This member joins the two front posts of a machine cabinet, directly under the front of the table. Positions are measured down from the table's underside and sideways from mid-span.
- The posts are 40 x 40 mm slotted profile, 570 mm apart inside. Their 8 mm slots take the heads of M12 connecting screws, with key holes 20 and 60 mm down.
- The table rests on the member. An operator leaning with 500 N on its 82 mm overhang puts up to 700 N on the member at mid-span.
- Nine console leads, in a bush 13 mm across, pass from front to back at mid-span, 40 mm down.
- A later cable of up to 8 mm may pass 200 mm to the right, at the same height.
- A door starts 82 mm down.
- Dry indoor use; 40 a year.

Two screws at each end, 40 mm apart, stop the member from twisting, so it needs two threaded cores. Anodised 40 x 80 profile, set upright, has them at exactly that pitch and ends 2 mm above the door. It is sawn to 570 mm, and each core is tapped M12, 30 deep. No welding or painting follows.

The load gives 700 x 570 / 4 = 100 N m. Counting only the 3 mm lips at top and bottom, the section modulus is about 7,000 mm³ and the stress 14 MPa.

The 13 mm cable hole lies at mid-height, where bending stress is lowest. There it misses both front slots and crosses the profile's 14 mm wide hollow, so the drill cuts only two 3 mm skins. A second 13 mm hole, for the later cable, sits 200 mm to the right in the same line. One jig locates both.

A 9 mm hole would leave an 8 mm cable only 0.5 mm all round. That is too little for a bush, so the cable's sheath would rub on the bare edges of two drilled skins. At 13 mm the hole still clears the hollow's walls and is fitted with the same bush as the console's, whose 11.4 mm bore leaves the cable 1.7 mm all round.

CAD program (CadQuery, mm):

```python
"""Front rail. Origin at its left end, in the middle of the section; z runs to the right and x up, so that BACK (+y) points to the cabinet's front."""

import cadquery as cq

SIDES = (-1, 1)

BAR, SLOT, LIP, SLOT_DEPTH, CORE, CORE_THREAD, KEY_HOLE = 40, 8.2, 3, 12, 10.25, 30, 7
HALF = BAR / 2
WIDTH = 650
SIDE_X = WIDTH / 2
INNER_X = SIDE_X - BAR
SPARE_WAY_X = 200
LENGTH = 2 * INNER_X


def slot_room(turn, x=0.0):
    """The T-slot in the face that lies `turn` degrees round from +y."""
    half = [(SLOT / 2, HALF + 1), (SLOT / 2, HALF - LIP), (10.5, HALF - LIP), (10.5, 12.5), (6, HALF - SLOT_DEPTH)]
    return (
        cq.Workplane("XY")
        .polyline(half + [(-u, v) for u, v in half[::-1]])
        .close()
        .extrude(LENGTH)
        .rotate((0, 0, 0), (0, 0, 1), turn)
        .translate((x, 0, 0))
    )


def profile():
    """40 x 80 profile: slot 8, M12 cores, M5 corner cores."""
    cores = [(-HALF, 0), (HALF, 0)]
    body = cq.Workplane("XY").rect(2 * BAR, BAR).extrude(LENGTH).edges("|Z").fillet(1.5)

    for x, _ in cores:
        for turn in (0, 180):
            body = body.cut(slot_room(turn, x))
    body = body.cut(slot_room(90, -HALF)).cut(slot_room(-90, HALF))

    quarter = [(9.5, 5.5), (7, 8.5), (7, HALF - LIP)]
    half = [(u, -v) for u, v in quarter[::-1]] + quarter
    room = cq.Workplane("XY").polyline(half + [(-u, -v) for u, v in half]).close().extrude(LENGTH)
    body = body.cut(room)

    start = cq.Workplane("XY")
    end = cq.Workplane("XY", origin=(0, 0, LENGTH))
    corners = [(i * (2 * BAR - 9) / 2, k * (BAR - 9) / 2) for i in SIDES for k in SIDES]
    return (
        body.copyWorkplane(start)
        .pushPoints(cores)
        .circle(CORE / 2)
        .cutBlind(LENGTH)
        .copyWorkplane(start)
        .pushPoints(corners)
        .circle(2.1)
        .cutBlind(LENGTH)
        .copyWorkplane(start)
        .pushPoints(cores)
        .circle(12 / 2)
        .cutBlind(CORE_THREAD)
        .copyWorkplane(end)
        .pushPoints(cores)
        .circle(12 / 2)
        .cutBlind(-CORE_THREAD)
    )


result = (
    profile()
    # cable ways for the console and a later cable, each with a bush
    .copyWorkplane(cq.Workplane("XZ", origin=(0, HALF, 0)))
    .pushPoints([(0, INNER_X + x) for x in (0, SPARE_WAY_X)])
    .circle(13 / 2)
    .cutBlind(BAR)
)
```
